- Four of these, one above another, hold sixteen upright magnet bars in a ring.
- Datum: ring axis, with 0° at one post.
- Bars: 20 x 20 x 150, centred on radius 70, the first at 11.25° with its north face outward. They follow every 22.5°, each turned 67.5° from the last. North-face edges are R6, the others R3. The bars slide in from above and must fit one way only.
- Neighbouring bars push each bar sideways with about 800 N, shared by the four parts.
- Posts: 10 mm, on radius 90, every 22.5° from 0°.
- A 108.8 mm tube passes through the middle. The housing's bore is 230.
- Three layers of 32 mm spacer tubes, 14 mm across, separate the parts. The stack ends level with the bars.
- The bars' nickel plating must not be scored. Dry inside. 1,200 a year.

Three 32 mm gaps out of 150 mm leave 13.5 mm for each disc. I mill them from 6061 and leave them bare, because bare aluminium is softer than nickel.

The pockets are 20.4 mm wide and copy the bar's unequal corners, so a reversed bar won't enter. A 1 mm chamfer on the upper side leads the bars in. Below that chamfer, the thinnest metal is about 4 mm between pockets and 2.2 mm towards the 109.2 mm bore. Each disc takes 200 N per bar, under 3 MPa on the narrowest flat.

The post holes are 10.2 mm, and the outside, 196 mm, leaves 2.9 mm of metal beyond them. A disc would drop over the posts in sixteen positions, but its pockets line up with those below in only two. So a 4 mm dimple on the upper face marks one of the two.

CAD program (build123d, mm):

```python
"""Carrier."""

from build123d import *

BARS, RING_R = 16, 70
BAR_W = 20
BAR_LEAD = 1
NORTH_R, SOUTH_R = 6, 3  # the north face has the rounder edges, so a bar fits its pocket in one sense only
BAR_STEP = 360 / BARS
CARRIER_D = 196
CARRIER_T = 13.5
POCKET_W = BAR_W + 0.4
INDEX_R, INDEX_D = 92, 4  # the discs are stacked with their dimples in line
POST_HOLE = 10.2
SOCKET_D = 109
LINER_PLAY = 0.2
CARRIER_BORE = SOCKET_D + LINER_PLAY
SCREWS, SCREW_R = 16, 90
BAR_PLACES = [Rot(Z=BAR_STEP * (i + 0.5)) * Pos(RING_R, 0) * Rot(Z=2 * BAR_STEP * i) for i in range(BARS)]
SCREW_PLACES = PolarLocations(SCREW_R, SCREWS).locations
INDEX_PLACE = Rot(Z=180 / SCREWS) * Pos(INDEX_R, 0)
DOWN = (Align.CENTER, Align.CENTER, Align.MAX)


def bar_section(width, more=0):
    """A square whose north corners, toward +x, are rounder than the others."""
    with BuildSketch(mode=Mode.PRIVATE) as section:
        Rectangle(width, width)
        fillet(section.vertices().group_by(Axis.X)[0], SOUTH_R + more)
        fillet(section.vertices().group_by(Axis.X)[-1], NORTH_R + more)
    return section.sketch


pocket = bar_section(POCKET_W)
with BuildPart() as carrier:
    with BuildSketch():
        Circle(CARRIER_D / 2)
        with Locations(BAR_PLACES):
            add(pocket, mode=Mode.SUBTRACT)
    extrude(amount=CARRIER_T)
    mouths = carrier.faces().sort_by(Axis.Z)[-1].inner_wires()
    chamfer(mouths.edges(), BAR_LEAD)
    Hole(CARRIER_BORE / 2)
    with Locations(SCREW_PLACES):
        Hole(POST_HOLE / 2)
    with Locations(Pos(Z=CARRIER_T) * INDEX_PLACE):
        Cone(0, INDEX_D / 2, INDEX_D / 2, align=DOWN, mode=Mode.SUBTRACT)

result = carrier.part
```
